The left wheel of a garden robot has a plain ribbed body, and a trim cover hides its screw. The cover goes into a round recess, measured here from the tyre's inner face. A flat web at 32 mm is the floor, the bore is 185 mm wide, and a neck of 183.8 mm stands at 38 to 39. In the middle a washer 15 mm wide and a screw head rise to 38. The tyre's outer face is at 43. The cover turns with the wheel, brushes against bushes and walls, and must come off without damage to reach the screw. Sun and mud are constant. 20,000 are made a year.

A snap fit suits a cover that comes off for service. A bead of 184.8 mm passes the 183.8 mm neck with 0.5 mm of squeeze per side and sits behind it, while the cover's foot rests on the web. ASA is springy enough for that and keeps its colour in the sun.

A plain cover would miss the need to come off without damage. Its foot and the windows' walls stand on the web, the gap round it narrows to 0.3 mm at the neck, and the star's sloping sides give fingers a poor hold. So the outer wall of one window has a notch in its foot, 8 mm wide and 2.4 mm high, through which a flat screwdriver with a 5.5 mm blade reaches under the dish. The handle is then raised, not pressed down: the tip bears on the web, and the blade lifts the cover. Some mud will get in through the notch too.

The wall is 2 mm. A dish follows the recess, and a raised star of five spokes stands on it, highest in the middle at 47.6 mm. It clears the screw head and stiffens the thin dish. Five windows lie between the spokes.

The star stands 4.6 mm outside the tyre, so it will be scratched along walls. One flat on the snap bead takes the mould's gate, and its scar can't rub in the bore.

CAD program (FreeCAD, mm):

```python
"""Left wheel cover."""

import math

import FreeCAD as App
import Part
from FreeCAD import Vector

TRIM = 2  # wall of the cover
RIM_R = 95.3
WEB = (29, 32)
WHEEL_WINDOW = [(25.5, 21, 2), (30.5, 14, 2), (68.5, 13.5, 2.5), (65, 26, 2.5), (28.5, 34, 2)]
ORIGIN, X, Z = Vector(0, 0, 0), Vector(1, 0, 0), Vector(0, 0, 1)


def polar(radius, angle):
    return radius * math.cos(math.radians(angle)), radius * math.sin(math.radians(angle))


def inset(points, by):
    """An anticlockwise outline moved inward, with its corner radii."""
    moved = []
    for a, p, b in zip([points[-1], *points], points, [*points[1:], points[0]]):
        u = Vector(p[0] - a[0], p[1] - a[1], 0).normalize()
        v = Vector(b[0] - p[0], b[1] - p[1], 0).normalize()
        way = Vector(-u.y - v.y, u.x + v.x, 0) * (1 / (1 + u.dot(v)))
        radius = max(p[2] - math.copysign(1, u.cross(v).z) * by, 0.3) if len(p) > 2 and p[2] else 0
        moved.append((p[0] + way.x * by, p[1] + way.y * by, radius))
    return moved


def outline(points, z=0, by=0):
    """Lines and corner arcs round the points, at a height."""
    points, corners, edges = inset(points, by), [], []
    for a, p, b in zip([points[-1], *points], points, [*points[1:], points[0]]):
        at = Vector(p[0], p[1], z)
        if not p[2]:
            corners.append((at, None, at))
            continue
        u = (Vector(a[0], a[1], z) - at).normalize()
        v = (Vector(b[0], b[1], z) - at).normalize()
        half = u.getAngle(v) / 2
        reach = p[2] / math.tan(half)
        middle = at + (u + v).normalize() * (p[2] / math.sin(half) - p[2])
        corners.append((at + u * reach, middle, at + v * reach))
    for (start, middle, end), following in zip(corners, [*corners[1:], corners[0]]):
        if middle is not None:
            edges.append(Part.Arc(start, middle, end).toShape())
        edges.append(Part.makeLine(end, following[0]))
    return Part.Wire(edges)


def stack(points, *levels):
    """A ruled body through one outline at several (height, inset)."""
    return Part.makeLoft([outline(points, z, by) for z, by in levels], True, True)


def blended(points):
    """An outline whose corners are smooth blends of about their radii."""
    edges = []
    for e in outline(points).Edges:
        if isinstance(e.Curve, Part.Circle):
            first, last = e.ParameterRange
            curve = Part.BSplineCurve()
            curve.interpolate(
                Points=[e.valueAt(first), e.valueAt((first + last) / 2), e.valueAt(last)],
                InitialTangent=e.tangentAt(first),
                FinalTangent=e.tangentAt(last),
            )
            e = curve.toShape()
        edges.append(e)
    return Part.Wire(edges)


def turned(profile):
    """A profile of (radius, height), or (radius, height, corner radius), revolved about an upright axis."""
    rim = blended(profile)
    rim.rotate(ORIGIN, X, 90)
    return Part.Face(rim).revolve(ORIGIN, Z, 360)


def rod(d, z0, z1):
    return Part.makeCylinder(d / 2, z1 - z0, Vector(0, 0, z0))


def level_edges(body, z):
    """A body's edges at one height, without its full circles."""
    return [e for e in body.Edges if len(e.Vertexes) == 2 and all(abs(v.Z - z) < 0.1 for v in e.Vertexes)]


def crest_edges(star):
    """The edges round the top of the star, without the seams of its cones."""
    return [e for e in star.Edges
            if len(e.Vertexes) == 2 and min(v.Z for v in e.Vertexes) > 38 and not isinstance(e.Curve, Part.Line)]


def cover_form(depth):
    """The left wheel's cover: a dish, a raised star and five windows."""
    foot, edge, floor = WEB[1] - depth, RIM_R - 3.55, 36.5 - depth
    crest, hollow = TRIM / 2 * (depth == TRIM), TRIM / 2 * (not depth)  # radii of the inside corners on the back, and on the face
    dish = turned([(0, foot), (edge - depth, foot), (edge - depth - 0.2, 42 - depth, crest),
                   (83.5 + 0.3 * depth, 43.4 - depth, crest), (81.5 + 0.4 * depth, 40.6 - depth, hollow),
                   (78.5 + 0.4 * depth, 40.2 - depth, crest), (75.5 + 0.6 * depth, floor, hollow), (0, floor)])
    window = stack(WHEEL_WINDOW, (foot - 0.5, 0.4), (WEB[1] + 5, -3.2 - 1.9 * depth))
    windows = [window.rotated(ORIGIN, Z, 72 * k) for k in range(5)]
    spoke = [(*polar(27, -19), 4.7 * crest), (85, -2.1, 0), (85, 2.1, 0), (*polar(27, 19), 4.7 * crest)]
    points = []
    for k in range(5):
        turn = App.Rotation(Z, 72 * k)
        for x, y, r in spoke:
            p = turn.multVec(Vector(x, y, 0))
            points.append((p.x, p.y, r))
    star = stack(points, (foot + 0.1 * (not depth), 0.95 * depth - 4.4), (48, 0.95 * depth))
    star = star.common(turned([(0, 22), (84, 22), (84, 41 - depth), (27 - 2.5 * depth, 47 - 0.9 * depth), (0, 47.6 - depth)])).Solids[0]
    if crest:
        dish = dish.cut(windows).Solids[0]
        dish = dish.makeFillet(crest, level_edges(dish, floor))
        return dish.fuse(star.makeFillet(crest, crest_edges(star)))
    if hollow:
        root = star.fuse(rod(2 * RIM_R, floor - 1, floor)).Solids[0]
        root = root.makeFillet(hollow, level_edges(root, floor))
        dish = dish.fuse(root.common(rod(155, floor - 1, floor + 1.1)).Solids[0])
    return dish.cut(windows).fuse(star)


def make_left_wheel_cover():
    edge = RIM_R - 3.55
    cover = cover_form(0)
    cover = cover.fuse(turned([(edge - 1, 33), (edge - 0.1, 33), (edge + 0.65, 36), (edge + 0.65, 37.2), (edge - 0.2, 38), (edge - 1, 38)]))  # snap bead
    cover = cover.cut(Part.makeBox(1.95, 30, 7, Vector(edge + 0.05, -15, 32)))  # a flat keeps the gate's scar off the rim
    cover = cover.cut(cover_form(TRIM))
    notch = stack([(76, -4), (76, 4), (67, 4), (67, -4)], (WEB[1] - 1, 0), (WEB[1] + 2.4, 0.1))
    cover = cover.cut(notch.rotated(ORIGIN, Z, 18))  # in a window's outer wall, for a screwdriver that lifts the cover off
    return cover.removeSplitter()


result = make_left_wheel_cover()
Part.show(result)
```
